A gripper scoops up sacks with two swinging claws. Design the shaft of one claw.

Measure along the shaft from its middle. Eight stainless fingers sit on it, 95.25 mm apart, the outer ones at ±333. A steel lever sits at 286. Fingers and lever have 25.3 mm bores and are welded on. The shaft turns in two flange bearings with 25 mm bores. Their centres are at ±398, their inner rings end at ±415, and set screws hold them at ±411.

The fingers carry 540 N together. An air cylinder pushes the lever with 1178 N and pulls it back with 990 N, square to the shaft and to the fingers' load, at an arm of 74.5 mm. The claw swings 80° and back for every sack, some two million times a year.

80 a year; fertiliser dust about.

The lever decides this shaft. It stands 112 mm from a bearing, so 1178 N bends the shaft there with 1178 x 112 x 684/797 = 113 N m. The fingers add 27 N m at right angles. On 25 mm solid bar that is about 76 MPa. With the twist of 88 N m, the combined stress is about 91 MPa, a quarter of yield. But the cylinder also pulls the lever back, so the bending turns round with every swing: 113 + 95 = 208 N m from the lever, with the fingers' 27 N m at right angles, is a range of about 137 MPa. A fillet weld across a bar stands a range of only about 80 MPa for two million swings, and 137 MPa for some 400,000, so a shaft of plain 25 mm bar may crack within three months. Mine is therefore 35 mm thick between ±355, and turned down to 25 mm at the bearings. That lowers the range at the lever to 50 MPa, or 56 MPa with the twist of 88 + 74 N m, below the 59 MPa or so that such a weld stands for good under a steady cycle. Fatigue of the lever's weld must be tested.

The shoulders lie 43 mm from the bearings' centres, where the bending still has a range of 81 N m. On 25 mm that is 53 MPa, and the notch raises it to about 85 MPa with a radius of 3 mm. Turned steel without a weld stands that for good.

The 25.3 mm bores don't go onto this shaft, so I ask the designers of the lever and the fingers for 35.3 mm.

S355 welds readily to the lever and, with suitable wire, to the stainless fingers. A harder shaft steel would need preheating. Bare S355 rusts in fertiliser dust, so the shaft is painted after welding, all but its ends in the bearings.

I use 35 mm bright bar, at its drawn size where lever and fingers sit. Only the ends are turned, to 25 mm h7 for the bearings. The shoulders stay 26 mm clear of the bearings' inner rings, as the set screws hold the shaft lengthwise. There are no keyways, because everything that transmits torque is welded.

It is sawn to 836 mm, which leaves about 3 mm beyond each bearing ring. Chamfers of 0.5 mm help it into the bores.

The model, in FreeCAD:

```python
"""Claw shaft, along x from one end; the middle, from which the brief measures, is at x = 418."""

import FreeCAD as App
import Part
from FreeCAD import Vector

RIGHT = Vector(1, 0, 0)
SHAFT_D = 25
LEAD_IN = 0.5  # on the ends, which are turned to h7 for the bearings
CLAW_SHAFT_L = 836
CLAW_BAR_D = 35  # thick where lever and fingers are welded on
NECK_L, SHOULDER_R = 63, 3  # the ends, turned down to SHAFT_D

shaft = Part.makeCylinder(SHAFT_D / 2, CLAW_SHAFT_L, Vector(0, 0, 0), RIGHT)
shaft = shaft.makeChamfer(LEAD_IN, [e for e in shaft.Edges if isinstance(e.Curve, Part.Circle)])

claw_bar = Part.makeCylinder(CLAW_BAR_D / 2, CLAW_SHAFT_L - 2 * NECK_L, Vector(NECK_L, 0, 0), RIGHT)
shaft = shaft.fuse(claw_bar).removeSplitter()

circles = [e for e in shaft.Edges if isinstance(e.Curve, Part.Circle)]
shoulders = [
    e for e in circles
    if e.Curve.Radius < CLAW_BAR_D / 2 - 1 and NECK_L - 1 < e.Curve.Center.x < CLAW_SHAFT_L - NECK_L + 1
]
shaft = shaft.makeFillet(SHOULDER_R, shoulders)

result = shaft
Part.show(result)
```
